Subject: guard over the rear steering drive, twelve a year.

The drive sits on the left wheel housing, whose top is 480 above the floor. Measured from the cart's centre and front face, a 350 mm gear turns at (1,018, 1,413) and a 110 mm pinion at (1,018, 1,633). The highest screw heads below the guard reach 530.2.

A 12 mm post rises from the gear's axis through the guard, and turns a pointer above it. A box of 195 x 320 mm that carries the dial stands on the guard, from (905, 1,320) to (1,100, 1,640). Three M6 blocks, separate 20 mm pieces welded to the guard's top, hold it: two face forward at 1,323 back, for 935 and 1,070 across, and one faces inward at 908 across, for 1,380 back.

The lifting deck passes close by. Its edge runs from (1,030, 1,010) to (765, 1,325) and then straight back at 765. The housing ends at 1,220 outward and 1,815 to the rear.

M6 blocks face outward at 1,202 across, for 1,240 and 1,745 back, and forward at 1,148 back, for 975 across. Their height is 490. Expect oil mist and chips.

The moving deck gives this cover its shape. A rectangle round gear and pinion would put its inner front corner into the deck's path. I cut that corner off with a slanted fifth side, which stays about 16 mm from the deck's edge at the closest point; the straight inner side keeps 25 mm.

Folded 3 mm S235 suits twelve pieces a year: one laser blank and five bends. The flanges reach down to the housing and make the top stiff enough to carry the dial box. Corner reliefs of 4 mm keep neighbouring bends apart.

The cover is 77 mm high, which puts its underside at 554, some 24 mm above the highest screw heads. An 18 mm hole at the steering axis leaves 3 mm all round the turning post. Three 6.6 mm holes in the outer and front flanges meet the threaded blocks, so the screws can be reached from outside the deck.

The model, in build123d:

```python
"""Rear cover.

x runs outward from the cart's centre and y back from its front face; z = 0 is the underside of the cover's top, 554 above the floor.
"""

import math
from build123d import *

HEAVY = 25
SHEET = 5
COVER = 3
COVER_BEND = 3
CLEARANCE = {3: 3.4, 4: 4.5, 5: 5.5, 6: 6.6, 8: 9, 10: 11, 12: 13.5, 16: 17.5}
SIDES = (1, -1)
TOP = 480
RIB_X = 228
CLEAT = 20
MAST_X = RIB_X + HEAVY
DRIVE_X, FRONT_DRIVE_Y, REAR_DRIVE_Y = 1018, 415, 1413
RIGHT_COVER, RIGHT_COVER_H = [(-1208, 110), (-822, 110), (-822, 827), (-1208, 827)], 55
CASTER_COVER, CASTER_COVER_H = [(950, 130), (1155, 130), (1155, 497), (950, 497)], 45
REAR_COVER, REAR_COVER_H = [(945, 1145), (1205, 1145), (1205, 1775), (790, 1775), (790, 1320)], 77
DIAL_BOX = [(905, 1320), (1100, 1320), (1100, 1640), (905, 1640)]
DIAL_BOX_H = 43
DIAL_Z = TOP + REAR_COVER_H + DIAL_BOX_H
CONSOLE = MAST_X
CONSOLE_FRONT = 1350
CONSOLE_TOP = 1635
DOOR_Y = 1490
WALL_IN = CONSOLE - SHEET
FRONT_IN = CONSOLE_FRONT + SHEET
VALVE_COVER_Y = 1400
BRIDGE_END = -418
TIE_Y = 1500
PLUG, PLUG_PITCH, PLUG_EAR = (1600, 1480), 76, 8


class Outline(BaseSketchObject):
    """A closed outline through corners (x, y) or (x, y, radius)."""

    def __init__(self, corners, mode=Mode.ADD):
        spots, edges, turns = [Vector(c[0], c[1]) for c in corners], [], []
        for k, (corner, here) in enumerate(zip(corners, spots)):
            back, on = (spots[k - 1] - here).normalized(), (spots[(k + 1) % len(spots)] - here).normalized()
            radius, half = corner[2] if len(corner) > 2 else 0, math.radians(back.get_angle(on)) / 2
            reach = radius / math.tan(half)
            turns.append((here + back * reach, here + (back + on).normalized() * (radius / math.sin(half) - radius), here + on * reach))
        for (start, middle, end), following in zip(turns, turns[1:] + turns[:1]):
            if (end - start).length > 1e-6:
                edges.append(Edge.make_three_point_arc(start, middle, end))
            if (following[0] - end).length > 1e-6:
                edges.append(Edge.make_line(end, following[0]))
        face = Face(Wire(edges))
        super().__init__(face if face.normal_at().Z > 0 else -face, mode=mode)


def box(x0, x1, y0, y1, radius=0):
    return [(x0, y0, radius), (x1, y0, radius), (x1, y1, radius), (x0, y1, radius)]


def pair(across_x, across_y=0):
    return [(-across_x / 2, -across_y / 2), (across_x / 2, across_y / 2)]


def about(centre, spots):
    return [(centre[0] + x, centre[1] + y) for x, y in spots]


def holes(diameter, spots):
    with Locations(*spots):
        Circle(diameter / 2, mode=Mode.SUBTRACT)


def blind_holes(diameter, depth, places):
    with Locations(*places):
        Cylinder(diameter / 2, depth, align=(Align.CENTER, Align.CENTER, Align.MAX), mode=Mode.SUBTRACT)


def post(diameter, z0, z1, spots=((0, 0),), mode=Mode.ADD):
    with Locations(*[(x, y, (z0 + z1) / 2) for x, y in spots]):
        Cylinder(diameter / 2, abs(z1 - z0), mode=mode)


def tray(corners, depth, open_edges=()):
    """A cover folded from one sheet: its top lies on z = 0 to COVER, and flanges hang from the edges that aren't open."""
    spots, setback, relief = [Vector(*c) for c in corners], COVER_BEND + COVER, 2
    count = len(spots)
    ways = [(spots[(k + 1) % count] - spots[k]).normalized() for k in range(count)]
    inward = [Vector(-w.Y, w.X) for w in ways]
    inset = [0 if k in open_edges else setback for k in range(count)]
    inner = [spots[k] + (ways[k] * inset[k - 1] - ways[k - 1] * inset[k]) / ways[k - 1].cross(ways[k]).Z for k in range(count)]
    closed = [bool(inset[k - 1] and inset[k]) for k in range(count)]
    with BuildSketch() as top:
        Outline([(p.X, p.Y) for p in inner])
        holes(2 * relief, [(p.X, p.Y) for p, shut in zip(inner, closed) if shut])
    extrude(top.sketch, COVER)
    for k in (k for k in range(count) if inset[k]):
        ends = (k, (k + 1) % count)
        length = (inner[ends[1]] - inner[k]).length
        short = [relief * closed[e] for e in ends]
        laps = [(COVER_BEND * math.tan(math.radians(ways[e - 1].get_angle(ways[e])) / 2) - 0.3) * closed[e] for e in ends]
        side = Plane(inner[k], inward[k], ways[k])
        with BuildSketch(side.offset(short[0])) as knee:
            Outline([(0, 0), (-COVER_BEND, 0, COVER_BEND), (-COVER_BEND, -COVER_BEND), (-setback, -COVER_BEND), (-setback, COVER, setback), (0, COVER)])
        extrude(knee.sketch, length - sum(short))
        with BuildSketch(side.offset(-laps[0])) as wall:
            Outline(box(-setback, -COVER_BEND, COVER - depth, -COVER_BEND))
        extrude(wall.sketch, length + sum(laps))


def across(y, x=0, z=0):
    """Stands a flat piece crosswise: its x runs to the left, its thickness forward."""
    return Location(Plane((x, y, z), (1, 0, 0), (0, -1, 0)))


def aimed(point, way):
    return Location(Plane(point, (0, 1, 0) if way[0] else (1, 0, 0), way))


UP = (0, 0, 1)
LEFT = (1, 0, 0)
RIGHT = (-1, 0, 0)
AHEAD = (0, -1, 0)
ASTERN = (0, 1, 0)
DRIVE_AT = [(-DRIVE_X, FRONT_DRIVE_Y), (DRIVE_X, REAR_DRIVE_Y)]


def cleats(host, cover, sheet, way, points):
    """Tapped blocks welded to host, whose faces at points look along way at the cover that they hold."""
    return [(host, cover, sheet, aimed(point, way)) for point in points]


CLEAT_Z, BOX_CLEAT_Z, WALL_CLEAT = TOP + CLEAT / 2, TOP + REAR_COVER_H + CLEAT / 2, WALL_IN - CLEAT / 2
CLEATS = [
    *cleats("Right housing top-1", "Right cover", COVER, RIGHT, [(RIGHT_COVER[0][0] + COVER, y, CLEAT_Z) for y in (265, 673)]),
    *cleats("Right housing top-1", "Right cover", COVER, AHEAD, [(-1015, RIGHT_COVER[0][1] + COVER, CLEAT_Z)]),
    *cleats("Left housing top-1", "Caster cover", COVER, LEFT, [(CASTER_COVER[1][0] - COVER, y, CLEAT_Z) for y in (190, 465)]),
    *cleats("Left housing top-1", "Caster cover", COVER, AHEAD, [(1050, CASTER_COVER[0][1] + COVER, CLEAT_Z)]),
    *cleats("Left housing top-1", "Rear cover", COVER, LEFT, [(REAR_COVER[1][0] - COVER, y, CLEAT_Z) for y in (1240, 1745)]),
    *cleats("Left housing top-1", "Rear cover", COVER, AHEAD, [(975, REAR_COVER[0][1] + COVER, CLEAT_Z)]),
    *cleats("Rear cover-1", "Dial box", COVER, AHEAD, [(x, DIAL_BOX[0][1] + COVER, BOX_CLEAT_Z) for x in (935, 1070)]),
    *cleats("Rear cover-1", "Dial box", COVER, RIGHT, [(DIAL_BOX[0][0] + COVER, 1380, BOX_CLEAT_Z)]),
    *cleats("Console shell-1", "Console top", SHEET, UP, [(s * x, y, CONSOLE_TOP - SHEET) for s in SIDES for x, y in ((130, FRONT_IN + CLEAT / 2), (WALL_CLEAT, 1460))]),
    *cleats("Console shell-1", "Console door", COVER, ASTERN, [(s * WALL_CLEAT, DOOR_Y, z) for s in SIDES for z in (350, 790, 1230)]),
    *cleats("Console shell-1", "Valve cover", COVER, AHEAD, [(-CONSOLE - CLEAT / 2, VALVE_COVER_Y + COVER, z) for z in (1410, 1600)]),
    *cleats("Console shell-1", "Tower tie", SHEET, AHEAD, [(-CONSOLE - CLEAT / 2, TIE_Y, z) for z in (1230, 1345)]),
    *cleats("Pocket end-1", "Battery plug", PLUG_EAR, LEFT, [(BRIDGE_END + CLEAT, *spot) for spot in about(PLUG, pair(0, PLUG_PITCH))]),
]
COVER_PLACES = {
    "Right cover": Pos(0, 0, TOP + RIGHT_COVER_H - COVER),
    "Caster cover": Pos(0, 0, TOP + CASTER_COVER_H - COVER),
    "Rear cover": Pos(0, 0, TOP + REAR_COVER_H - COVER),
    "Dial box": Pos(0, 0, DIAL_Z - COVER),
    "Console top": Pos(0, 0, CONSOLE_TOP - SHEET),
    "Console door": across(DOOR_Y + COVER),
    "Valve cover": across(VALVE_COVER_Y + COVER),
    "Tower tie": across(TIE_Y),
}


def cleat_holes(cover):
    """Clearance holes over the cleats that hold this cover."""
    for _, name, sheet, place in CLEATS:
        if name == cover:
            blind_holes(CLEARANCE[6], sheet + 1, [COVER_PLACES[cover].inverse() * place * Pos(0, 0, sheet)])


with BuildPart() as part:
    tray(REAR_COVER, REAR_COVER_H)
    cleat_holes("Rear cover")
    post(18, 0, COVER, [DRIVE_AT[1]], Mode.SUBTRACT)

result = part.part
```
